At the back of a robot, two metal bars meet the contacts of its charging dock. This part holds them on a coated steel panel and keeps them apart electrically. Datum: the middle of the panel's outer face there.
- Bars: 80 by 8 mm with round ends, 10 mm thick, level, one 20 mm above the other. Their faces stand 19 mm off the panel.
- Each bar has M4 threads in its back at x ±25. The screw at +25 also clamps a ring terminal through a brass sleeve, 7 mm across and 9 mm long.
- Panel: 80 by 38 mm opening behind the bars; M4 screws from inside at x ±49.
- The outer cover leaves an opening of 115 by 47 mm.
- 29.2 V, 3 A; each contact presses with 10 N.
- Indoors, 150 a year.

The part must insulate, hold two bars square and take threads. Acetal does all three and mills cleanly, and at 150 a year a mould wouldn't pay.

The block is 112 by 44 mm, 1.5 mm inside the cover's opening all round, and 14 mm thick. Each bar sits in a pocket 5 mm deep with 0.2 mm of play, so its screws don't have to stop it turning. That leaves 9 mm of floor, exactly the sleeve's length: the terminal is clamped on brass and doesn't loosen if the plastic creeps. The sleeve's hole is 7.2 mm, and the other screw's is 4.5 mm.

Between the pockets stand 11.8 mm of acetal, ample for 29.2 V. The mounting threads lie beyond the bars' ends, with 10.3 mm of material between hole and pocket.

The part in CadQuery (millimetres):

```python
"""Contact block."""

import cadquery as cq

SIDES = (1, -1)
CLEAR = {3: 3.4, 4: 4.5, 5: 5.5, 6: 6.6, 8: 9}  # ISO 273 medium

DOCK_BLOCK = (112, 44, 14)
DOCK_BAR = (80, 8, 10)
DOCK_PITCH = 20
DOCK_SUNK = 5
DOCK_R = 5
DOCK_SCREW_X = 49
BAR_SCREW_X = 25
BAR_POCKET = (DOCK_BAR[0] + 0.2, DOCK_BAR[1] + 0.2)
BAR_SLEEVE_HOLE = 7.2

DOCK_ROWS = [(0, k * DOCK_PITCH / 2) for k in SIDES]
BAR_TERMINALS = [(BAR_SCREW_X, y) for _, y in DOCK_ROWS]
BAR_FIXINGS = [(-BAR_SCREW_X, y) for _, y in DOCK_ROWS]

result = (
    cq.Workplane("XY")
    .rect(*DOCK_BLOCK[:2])
    .extrude(DOCK_BLOCK[2])
    .edges("|Z")
    .fillet(DOCK_R)
    .faces(">Z")
    .workplane(origin=(0, 0, 0))
    .pushPoints(DOCK_ROWS)
    .slot2D(*BAR_POCKET)
    .cutBlind(-DOCK_SUNK)
    .pushPoints(BAR_FIXINGS)
    .hole(CLEAR[4])
    .pushPoints(BAR_TERMINALS)
    .hole(BAR_SLEEVE_HOLE)  # a ring terminal is clamped on brass
    .pushPoints([(s * DOCK_SCREW_X, 0) for s in SIDES])
    .hole(4)
)
```
